- The innermost of three shafts in a robot's forearm. It drives the tool flange through a 45:1 reducer.
- Datum: the rear end of the driving wheel's hub.
- That hub is splined from 0 to 51 mm. The bevel gear at the far end is splined from 1,029 mm to a floor at 1,070 mm.
- Both splines are involute, module 1, 16 teeth, 18 mm over the shaft's teeth.
- A tube with a 25 mm bore turns round it. Lip seals for 18 mm run on it at 70 to 74 mm and 999 to 1,003 mm.
- 33 N m peak, 1,650 rpm, both ways.
- Twist must cost less than 0.1° at the flange.
- Yearly need: 3,000.

Whirling and twist decide this shaft, because it is long and thin. A solid 18 mm bar over the free 978 mm, taken as simply supported, whirls at about 2,270 rpm. That is well above 1,650. At 33 N m it winds up by some 2.3°, which the reducer turns into 0.05° at the flange.

It is sawn from tempered 42CrMo4, 1,054 mm long, and ends 3 mm short of the bevel gear's floor. Each end has 42 mm of hobbed spline with a 2 mm lead-in, of which more than 30 mm engage fully.

Grooves of 13.2 mm diameter let the hob run out. They are the weakest sections, at 16 × 33,000 / (π × 13.2³) = 73 MPa. Between them the bar is ground to 17.9 mm for the seals.

The part in build123d (millimetres):

```python
"""J6 drive shaft, along Z from its rear end, which lies 13 mm inside the driving wheel's hub: Z = 0 is 13 mm from the brief's datum.

X in DRIVE_SHAFT runs forward along the forearm; the datum is at X = 157.
"""

from collections import namedtuple
from math import acos, cos, degrees, pi, radians, sin, tan
from build123d import *

Teeth = namedtuple("Teeth", "module count start width backlash", defaults=(0.05,))  # backlash: taken off each tooth
HERE = Location()


def polar(r, angle):
    return r * cos(radians(angle)), r * sin(radians(angle))


SPLINE_LENGTH = 42
SPLINE_LEAD = 2
SPLINE_RELIEF = (11, 2.4)  # width and depth of the groove that the hob runs out into
DRIVE_SHAFT = {"J4": (50, 5, 239, 985), "J5": (35, 5, 211, 1176), "J6": (18, 0, 170, 1224)}  # diameter, wall, from X, to X
SEAL_BORES = {"J4": ((42, 33), None), "J5": ((26, 20), (26, 20)), "J6": (None, None)}  # in the rear and the front end of each shaft: diameter, depth
TRACK_GRIND = 0.05  # a side: between their splines the shafts are ground, and they are hard where seals run


def rounded(points):
    """An outline, anticlockwise: for each corner (x, y, radius) its one point, or the start, middle and end of its arc."""
    if sum(a[0] * b[1] - a[1] * b[0] for a, b in zip(points, points[1:] + points[:1])) < 0:
        points = points[::-1]
    corners = []
    for before, corner, after in zip(points[-1:] + points[:-1], points, points[1:] + points[:1]):
        at, r = Vector(*corner[:2]), corner[2] if len(corner) > 2 else 0
        back, on = (Vector(*before[:2]) - at).normalized(), (Vector(*after[:2]) - at).normalized()
        half = acos(max(-1, min(1, back.dot(on)))) / 2
        corners.append([at + back * (r / tan(half)), at + (back + on).normalized() * (r / sin(half) - r), at + on * (r / tan(half))] if r else [at])
    return corners


def outline(points, frame=HERE):
    """The sketch of an outline with rounded corners."""
    corners = rounded(list(points))
    with BuildSketch() as sketch:
        with BuildLine():
            for corner, following in zip(corners, corners[1:] + corners[:1]):
                if len(corner) == 3:
                    ThreePointArc(*corner)
                if (following[0] - corner[-1]).length > 1e-6:
                    Line(corner[-1], following[0])
        make_face()
    face = sketch.face()
    return frame * (face if face.normal_at().Z > 0 else -face)


def half_gap(teeth, r, backlash=0):
    """Half the angle between two 20 degree involute teeth, at a radius."""
    pitch = teeth.module * teeth.count / 2
    roll = acos(min(1, pitch * cos(radians(20)) / r))
    return degrees(pi / 2 / teeth.count + backlash / 2 / pitch + tan(roll) - roll - tan(radians(20)) + radians(20))


def flanked(teeth, inner, outer, half_angle, first):
    """A ring of like spaces between involute flanks."""
    start = max(teeth.module * teeth.count / 2 * cos(radians(20)), inner)
    start = inner if start < inner + 0.1 else start
    with BuildSketch() as space:
        with BuildLine():
            for side in (1, -1):
                ThreePointArc(*[polar(r, side * half_angle(r)) for r in (start, (start + outer) / 2, outer)])
                if inner < start:
                    Line(polar(inner, side * half_angle(start)), polar(start, side * half_angle(start)))
            for r in (inner, outer):
                Line(polar(r, half_angle(r)), polar(r, -half_angle(r)))
        make_face()
    with BuildSketch(Plane.XY.offset(teeth.start)) as spaces:
        with PolarLocations(0, teeth.count, first):
            add(space.sketch)
    return spaces.sketch


def tooth_gaps(teeth):
    """The gaps between outer teeth, with a tooth on +X."""
    m, pitch = teeth.module, teeth.module * teeth.count / 2
    return flanked(teeth, pitch - 1.25 * m, pitch + 1.2 * m, lambda r: half_gap(teeth, r, teeth.backlash), 180 / teeth.count)


def cut_teeth(teeth):
    extrude(tooth_gaps(teeth), teeth.width, dir=(0, 0, 1), mode=Mode.SUBTRACT)


def spline(d, z0, z1):
    return Teeth(1, d - 2, z0, z1 - z0)


def shaft_end(joint, seal_bore):
    """Half the section of one end of a drive shaft, from its bore round to its skin."""
    d, wall, _, _ = DRIVE_SHAFT[joint]
    r, bore, neck, shoulder = d / 2, d / 2 - wall if wall else 0, d / 2 - SPLINE_RELIEF[1], SPLINE_LENGTH + SPLINE_RELIEF[0]
    inside = [(bore, seal_bore[1]), (seal_bore[0] / 2, seal_bore[1]), (seal_bore[0] / 2, 0)] if seal_bore else [(bore, 0)]
    return inside + [(r - SPLINE_LEAD, 0), (r, SPLINE_LEAD), (r, SPLINE_LENGTH), (neck, SPLINE_LENGTH), (neck, shoulder), (r - TRACK_GRIND, shoulder)]


def shaft_blank(joint):
    _, _, x0, x1 = DRIVE_SHAFT[joint]
    rear, front = (shaft_end(joint, bore) for bore in SEAL_BORES[joint])
    return rear + [(r, x1 - x0 - z) for r, z in reversed(front)]


def shaft_splines(joint):
    d, _, x0, x1 = DRIVE_SHAFT[joint]
    return [spline(d, z, z + SPLINE_LENGTH) for z in (0, x1 - x0 - SPLINE_LENGTH)]


joint = "J6"

with BuildPart() as shaft:
    revolve(outline(shaft_blank(joint), Plane.XZ.location), Axis.Z)
    rear, front = shaft_splines(joint)
    cut_teeth(rear)
    cut_teeth(front)

result = shaft.part
```
